The robot's cable travels in an energy chain inside the housing, and the chain's lower run needs something to lie on. Take x from the machine's middle, y forward from the rear panel's inner face, z from the bench.

The chain is 16.5 mm wide, centred at y = 29.5, and lies at z = 54. Its fixed end bracket takes M3 screws at x = 2 and 10. As the carriage travels, the lower run extends from there to x = 382 at most, rubbing as it rolls. Empty, the chain weighs 0.6 N.

The rear panel has 3.4 mm holes at x = 30 and 360, z = 42. Stay between the middle post at x = −8 and the end post at x = 402. The carriage's mast sweeps past at y = 40.3, and its belt clamp, at y = 35 to 40, reaches z = 49. Spills may drip in. One per machine, 100 machines a year.

An angle of sheet is enough here: a shelf under the chain and a flange against the panel. It is laser-cut and bent once from 1.5 mm stainless 304, with an inside radius of one thickness. The chain rubs on the shelf, and bare stainless has no coating to wear through. It also stands damp.

The shelf is 400 mm long, from x = −5 to 395. That carries the whole lower run with 13 mm to spare, and clears the posts by 3 and 7 mm.

It reaches y = 37.75, exactly the chain's front edge, so the chain is supported over its full width and the passing mast still has 2.5 mm. The underside, at z = 52.5, clears the belt clamp by 3.5 mm.

The flange turns down, out of the chain's way, and is 18.75 mm high, which stiffens the shelf between its two screws. Two 3.4 mm holes in the shelf hold the chain's fixed end.

The model, in CadQuery:

```python
"""Cable tray. Here y = 0 is the rear panel's outer face, and forward is -y."""

import cadquery as cq

CLEAR = {2.5: 2.9, 3: 3.4, 4: 4.5, 5: 5.5}  # clearance holes
PANEL_T = 2
TRAY_X, TRAY_Z, TRAY_T, TRAY_SCREWS = (-5, 395), 54, 1.5, [(30, 42), (360, 42)]
CHAIN_W = 16.5
CHAIN_Y = -31.5
CHAIN_SCREWS = [(2, 0), (10, 0)]

y, z = -PANEL_T - TRAY_T / 2, TRAY_Z - TRAY_T / 2
back, front = -PANEL_T, CHAIN_Y - CHAIN_W / 2
inner_y, inner_z = back - TRAY_T, TRAY_Z - TRAY_T

# bent sheet
tray = (
    cq.Workplane("YZ", origin=(TRAY_X[0], 0, 0))
    .polyline(
        [
            (back, z - 18),
            (back, TRAY_Z),
            (front, TRAY_Z),
            (front, inner_z),
            (inner_y, inner_z),
            (inner_y, z - 18),
        ]
    )
    .close()
    .extrude(TRAY_X[1] - TRAY_X[0])
)
tray = tray.edges(
    cq.selectors.NearestToPointSelector((sum(TRAY_X) / 2, inner_y, inner_z))
).fillet(TRAY_T)
tray = tray.edges("|X and >Y and >Z").fillet(2 * TRAY_T)

# screw holes to the panel and to the chain
panel_holes = cq.Workplane("XZ").pushPoints(TRAY_SCREWS).circle(CLEAR[3] / 2).extrude(5)
chain_holes = (
    cq.Workplane("XY", origin=(0, CHAIN_Y, z - TRAY_T))
    .pushPoints(CHAIN_SCREWS)
    .circle(CLEAR[3] / 2)
    .extrude(TRAY_Z - z + TRAY_T)
)

result = tray.cut(panel_holes).cut(chain_holes)
```
